Tail boom, fin and the short pylon under the tailplane share one outer shell, split along the centre plane. You have the left half. Datum: the aircraft's nose, y aft, z up from the floor.

At y = 870.5 it meets the fuselage, 76 mm wide and 85 high. At y = 1,416 it ends round a motor ring of 49.4 mm diameter, centred at z = 197; four screw heads of 5.7 mm sit on that ring, 8 mm from the end. The tailplane's seat caps the pylon at z = 250. The fin ends at z = 20 on a skid, which is hollow and drains it. The rudder hinges at y = 1,356 from z = 22 to 150, and its servo is reached from the left through a cover of 44 x 48 mm. A motor controller's seat fills the top above z = 215, from y = 1,130 to 1,200.

Carbon rods inside take the landing and the pusher's 55 N. Water must be able to run out. Sun, rain, 200 a year.

Boom, fin and pylon flow into one another, so one formed sheet is simpler than three joined pieces. With the seam on the centre plane, both the fin and the round boom open toward it, and the half comes straight out of a hollow tool. ASA stands the sun. The wall is 1.1 mm as formed, since the rods carry the main loads.

At the rear the outside is 52 mm in diameter. Less two walls that leaves 49.8 mm, so the 49.4 mm ring has 0.2 mm of glue at the seam and at the side. Between them the draft flattens the round a little, and the glue thins to about 0.08 mm; the ring still goes in.

The rest is routed or drilled: the rudder's notch, the controller's opening and the flat top of the pylon. This half also gets the servo's opening. The holes over the ring are 6.5 mm, larger than the screw heads, so the screws clamp metal and not plastic. The boom is lowest at its front end, so a 3 mm drain lies just behind that, at y = 877.5. The fin hangs lower still, and drains through the skid.

The model, in build123d:

```python
"""Left boom half."""

import math
from collections import namedtuple
from functools import cache
from build123d import *

ADD, CUT, KEEP = Mode.ADD, Mode.SUBTRACT, Mode.INTERSECT
SIDES = (1, -1)  # left, right
FAR = 1500
POD_WALL = 1.1
DRAFT = 0.02  # of the pod and boom, from their centre seam
JOINT_LINE = 0.09  # half the glue line between two halves
SEAM = 0.6  # by which the servo's opening is longer and wider than its cover: 0.3 on each side
BOOM = ((870.5, 38, 142, 185, 227, 0.58, 0.58), (930, 32, 150, 184, 219, 0.58, 0.58), (1000, 29, 155, 185, 216, 0.58, 0.58),
        (1150, 27, 162, 191, 221, 0.58, 0.58), (1205, 26, 164, 193, 228, 0.56, 0.57), (1240, 26, 165, 194, 248, 0.52, 0.56),
        (1275, 26, 166, 195, 278, 0.52, 0.56), (1320, 26, 167, 196, 286, 0.52, 0.56), (1358, 26, 169, 197, 274, 0.52, 0.56),
        (1384, 26, 170, 197, 238, 0.54, 0.55), (1400, 26, 171, 197, 223, 0.55, 0.55), (1416, 26, 171, 197, 223, 0.55, 0.55))
BOOM_END = BOOM[-1][0]
PUSHER_Z = BOOM[-1][3]
PYLON_TOP = 250
WING = ((0, 410, 698, 36, 7, 0.4), (320, 441, 703, 32, 6.4, 0.4), (585, 476, 713, 28, 5.6, 0.4), (765, 505, 723, 25, 5, 0.4),
        (885, 537, 731, 22, 4.4, 0.4), (985, 573, 739, 18, 3.4, 0.4), (1050, 602, 745, 15, 2.6, 0.4),
        (1095, 636, 751, 12, 1.6, 0.4), (1122, 678, 755, 8, 0.7, 0.4), (1134, 735, 758, 4, 0, 0.4))
ROOT_X = 115
STUB = ((55, 392, 742, 64, -2.4, 11), (65, 392, 740, 62, -1.7, 10.5), (75, 392, 732, 57, -0.3, 8.5), (85, 396, 718, 50, 2.1, 5.5), (95, 403, 707, 42, 5.1, 2.9),
        (105, 408, 701, 37.4, 6.7, 1.2), (ROOT_X, *WING[0][1:]), (ROOT_X + 10, 411, 696, 35.3, 7, 0.3))  # the wing root's fillet on the pod
FIN = ((20, 1286, 1382, 14, 0, 0.4), (52, 1274, 1382.4, 16, 0, 0.4), (84, 1262, 1382.8, 17.7, 0, 0.4), (112, 1252, 1383.2, 18.7, 0, 0.4), (133, 1244.4, 1383.6, 19.3, 0, 0.4),
       (150, 1238, 1384, 20, 0, 0.4), (164, 1231, 1387, 23, 0, 1), (176, 1220, 1392, 29, 0, 3), (188, 1212, 1395, 32, 0, 4))
DRAIN_Y, DRAIN_D = 877.5, 3  # just behind the boom's front end, where it is lowest
DRIVER_Y = 1165
DRIVER_SEAT = (36, 70)
DRIVER_SILL = 215
PUSHER_SCREW_DEPTH = 8
HEAD_HOLE = 6.5
RUDDER_Y = 1356
RUDDER_Z = (22, 150)
FLAP_GAP = 1
SKIN_EDGE = -3.8
LUG_INSET = 6
SERVO_COVER = ((-39, 5), (-32, 16))
SERVO_DEPTH = 6.4
PUSHROD = 45


def row(rows, x):
    """The row at x, on curves that pass through the given rows and never overshoot them."""
    k = max(min(sum(r[0] <= x for r in rows), len(rows) - 1) - 1, 0)
    rate = lambda i: [(b - a) / (rows[i + 1][0] - rows[i][0]) for a, b in zip(rows[i], rows[i + 1])]
    lean = lambda i: rate(0) if i == 0 else rate(i - 1) if i == len(rows) - 1 else [2 * p * q / (p + q) if p * q > 0 else 0 for p, q in zip(rate(i - 1), rate(i))]
    h = rows[k + 1][0] - rows[k][0]
    t = (x - rows[k][0]) / h
    return [(1 + 2 * t) * (1 - t) ** 2 * a + t * (1 - t) ** 2 * h * p + t * t * (3 - 2 * t) * b + t * t * (t - 1) * h * q
            for a, b, p, q in zip(rows[k], rows[k + 1], lean(k), lean(k + 1))]


def slopes(rows, x):
    return [(b - a) * 10 for a, b in zip(row(rows, x - 0.05), row(rows, x + 0.05))]


def stations(rows, start, end, count):
    """Places for a loft's sections: count to each pair of rows, the same for every length that is cut from them."""
    spots = [(p[0] + (q[0] - p[0]) * k / count, 0.4 * (q[0] - p[0]) / count) for p, q in zip(rows, rows[1:]) for k in range(count)]
    inner = [y for y, room in spots if start + room < y < end - room]
    return [start, *(inner if len(inner) > 1 else [start + (end - start) * k / 3 for k in (1, 2)]), end]


def lines(*points):
    return [Edge.make_line(a, b) for a, b in zip(points, points[1:])]


def hull_row(rows, y, inset=0.0):
    """Half width, bottom, widest line, top and fullness of the pod or boom, inset under its skin."""
    (_, half, bottom, mid, top, above, below), lean = row(rows, y), slopes(rows, y)
    return half - inset * math.hypot(1, lean[1]), bottom + inset * math.hypot(1, lean[2]), mid, top - inset * math.hypot(1, lean[4]), above, below


def quarters(half, bottom, mid, top, above, below):
    """The poles of the left half's two curves, from the top round to the bottom."""
    return [[(0, top), (above * half, top - DRAFT * above * half), (half, mid + above * (top - mid)), (half, mid)],
            [(half, mid), (half, mid - below * (mid - bottom)), (below * half, bottom + DRAFT * below * half), (0, bottom)]]


def hull_section(rows, y, inset, past):
    left = quarters(*hull_row(rows, y, inset))
    right = [[(-x, z) for x, z in poles[::-1]] for poles in left[::-1]] if past is None else []
    edges = [Edge.make_bezier(*[(x, y, z) for x, z in poles]) for poles in left + right]
    if past is None:
        return Wire(edges)
    top, bottom = left[0][0][1], left[1][-1][1]
    return Wire(edges + lines((0, y, bottom), *([(-past, y, bottom), (-past, y, top)] if past else []), (0, y, top)))


def hull(rows, start, end, inset=0.0, past=None):
    """The pod or boom from start to end. With past: its left half, reaching so far over the centre plane."""
    return Solid.make_loft([hull_section(rows, y, inset, past) for y in stations(rows, start, end, 7)])


def hull_point(rows, x, y, up=1):
    poles, low, high = quarters(*hull_row(rows, y))[up < 0][::up], 0, 1
    for _ in range(30):
        t = (low + high) / 2
        px, pz = (sum(w * p[i] for w, p in zip(((1 - t) ** 3, 3 * t * (1 - t) ** 2, 3 * t * t * (1 - t), t ** 3), poles)) for i in (0, 1))
        low, high = (t, high) if px < abs(x) else (low, t)
    return Vector(x, y, pz)


@cache
def ball(rows, x, radius):
    """Slices of a ball that rolls under the skin at station x, each with the row that it lies in."""
    return [(row(rows, x + radius * math.sin(a)), radius * math.cos(a)) for a in (k * math.pi / 16 for k in range(-8, 9))]


@cache
def foil_height(rows, x, y, side, inset=0.0):
    """How far the upper (1) or lower (-1) surface lies from the chord plane, inset under the skin: a NACA four-digit section."""
    def outside(at, _, lead, trail, thick, camber, edge):
        u = max((at - lead) / (trail - lead), 0)
        return thick * (1.4845 * u ** 0.5 - 0.63 * u - 1.758 * u ** 2 + 1.4215 * u ** 3 - 0.518 * u ** 4) + side * camber * 4 * u * (1 - u) * (1.3 - 0.6 * u) + edge * u

    if not inset:
        return outside(y, *row(rows, x))
    return min(outside(y - r * math.sin(a), *section) - r * math.cos(a) for section, r in ball(rows, x, inset) for a in (k * math.pi / 32 for k in range(-6, 17)))


def foil_span(rows, x, inset, least=None):
    """The section's front and rear end, inset under the skin; with least it ends where it is so thick."""
    trail = row(rows, x)[2] - inset
    lead = max(section[1] + r for section, r in ball(rows, x, inset))
    if least and inset:
        low = (lead + trail) / 2
        for _ in range(20):
            y = (low + trail) / 2
            low, trail = (y, trail) if foil_height(rows, x, y, 1, inset) + foil_height(rows, x, y, -1, inset) > least else (low, y)
    return lead, trail


def foil_curve(rows, x, side, inset, lead, trail):
    spots = [lead + (trail - lead) * (k / 12) ** 2 for k in range(1, 13)]
    points = [Vector(x, lead, 0)] + [Vector(x, y, side * foil_height(rows, x, y, side, inset)) for y in spots]
    return Edge.make_spline(points, parameters=list(range(13)))


def foil_section(rows, x, inset, side, past):
    if side:
        lead, trail = foil_span(rows, x, inset)
        curve = foil_curve(rows, x, side, inset, lead, trail)
        return Wire([curve] + lines(curve @ 1, (x, trail, -side * past), *([(x, lead, -side * past)] if past else []), curve @ 0))
    upper, lower = (foil_curve(rows, x, s, inset, *foil_span(rows, x, inset, 1.8 if rows is STUB else 0.6)) for s in SIDES)
    a, b = upper @ 1, lower @ 1
    return Wire([upper, Edge.make_three_point_arc(a, (a + b) / 2 + Vector(0, 0.3 * (a.Z - b.Z), 0), b), lower])


def foil(rows, start, end, inset=0.0, side=0, past=0.0):
    """A wing from station start to end. With side: only its upper or lower half, reaching past the chord plane by past."""
    return Solid.make_loft([foil_section(rows, x, inset, side, past) for x in stations(rows, start, end, 3 if rows is STUB else 5)])


def cuboid(xs, ys, zs):
    (x0, x1), (y0, y1), (z0, z1) = (sorted(v or (-FAR, FAR)) for v in (xs, ys, zs))
    return Solid.make_box(x1 - x0, y1 - y0, z1 - z0, Plane((x0, y0, z0)))


def block(xs=None, ys=None, zs=None, mode=ADD, at=Location()):
    """A box between limits, as a feature of the part in hand."""
    add(at * cuboid(xs, ys, zs), mode=mode)


def boss(d, zs, at=Location(), mode=ADD):
    """A round boss between two heights along the z of at, as a feature of the part in hand."""
    add(at * Solid.make_cylinder(d / 2, abs(zs[1] - zs[0]), Plane((0, 0, min(zs)))), mode=mode)


def bore(d, zs, at=Location()):
    boss(d, zs, at, CUT)


def along_y(x, y, z):
    return Location(Plane((x, y, z), (1, 0, 0), (0, 1, 0)))


def point(place, x=0.0, y=0.0, z=0.0):
    return (place * Pos(x, y, z)).position


def way(place, x, y, z):
    return point(place, x, y, z) - place.position


FIN_AT = Location(Plane((0, 0, 0), (0, 0, 1), (-1, 0, 0)))
DRAIN_AT = Pos(hull_point(BOOM, 0, DRAIN_Y, -1))
PUSHER_AT = along_y(0, BOOM_END, PUSHER_Z)
PUSHER_SCREWS = [PUSHER_AT * Rot(0, 0, a) * Pos(0, 0, -PUSHER_SCREW_DEPTH) * Rot(0, 90, 0) for a in (45, 135, 225, 315)]
Flap = namedtuple("Flap", "rows hinge start end lugs horn")
RUDDER = Flap(FIN, Pos(0, RUDDER_Y, 0), *RUDDER_Z, (RUDDER_Z[0] + LUG_INSET, RUDDER_Z[1] - LUG_INSET), 134)


def flap_surface(flap, x, y, side, inset=0.0):
    """The height of the aerofoil's surface in the hinge's axes."""
    p = point(flap.hinge, x, y)
    return side * foil_height(flap.rows, p.X, p.Y, side, inset) - p.Z


def servo_seat(flap):
    """The servo's place in the hinge's axes: its cover lies flush, and its output a pushrod's length from the hinge."""
    x, y = flap.horn + sum(SERVO_COVER[0]) / 2, sum(SERVO_COVER[1]) / 2 - PUSHROD
    tilt = math.atan((flap_surface(flap, x, y + 20, -1) - flap_surface(flap, x, y - 20, -1)) / 40)
    z = flap_surface(flap, x, y, -1) + SERVO_DEPTH - sum(SERVO_COVER[1]) / 2 * math.tan(tilt)
    return Pos(flap.horn, -math.sqrt(PUSHROD ** 2 - z ** 2), z) * Rot(math.degrees(tilt), 0, 0)


def flap_notch(flap):
    """What is routed out of the skins for the control surface, in the aerofoil's plan."""
    start = flap.start - (FLAP_GAP if flap is not RUDDER else 20)
    with BuildSketch() as sketch:
        with Locations(((start + flap.end + FLAP_GAP) / 2, SKIN_EDGE + 35)):
            RectangleRounded(flap.end + FLAP_GAP - start, 70, 2)
    return laid_flat(flap.hinge) * sketch.sketch


def servo_opening(flap):
    (x0, x1), (y0, y1) = SERVO_COVER
    with BuildSketch() as sketch:
        with Locations(((x0 + x1) / 2, (y0 + y1) / 2)):
            RectangleRounded(x1 - x0 + SEAM, y1 - y0 + SEAM, 3.3)
    return laid_flat(flap.hinge * servo_seat(flap) * Pos(0, 0, -SERVO_DEPTH + 0.6)) * sketch.sketch


def laid_flat(place):
    along = way(place, 1, 0, 0)
    return Pos(place.position.X, place.position.Y) * Rot(0, 0, math.degrees(math.atan2(along.Y, along.X)))


def boom_and_fin(inset=0.0, past=0.0, over=0.0):
    """The left half's two bodies; over carries them on past their open ends."""
    return hull(BOOM, BOOM[0][0] - over, BOOM_END + over, inset, past), FIN_AT * foil(FIN, FIN[0][0] - over, FIN[-1][0], inset, -1, past and past + 0.5)


def boom_notches(side):
    """What is routed through a boom half, in the fin's plan."""
    with BuildSketch() as sketch:
        add(flap_notch(RUDDER))
        with Locations((DRIVER_SILL + 15, DRIVER_Y)):
            RectangleRounded(30, DRIVER_SEAT[1], 3.5)
        if side > 0:
            add(servo_opening(RUDDER))
    return sketch.sketch


@cache
def boom_shell():
    with BuildPart() as part:
        for body in boom_and_fin():
            add(body)
        block((JOINT_LINE, FAR), None, (0, PYLON_TOP), KEEP)
        for room in boom_and_fin(POD_WALL, 1.5, 1):
            add(room, mode=CUT)
    return part.part


side = 1

with BuildPart() as part:
    add(boom_shell())
    extrude(FIN_AT * boom_notches(side), amount=40, both=True, mode=CUT)
    for place in PUSHER_SCREWS:
        bore(HEAD_HOLE, (20, 30), place)
    bore(DRAIN_D, (-2, 6), DRAIN_AT)

result = part.part
```
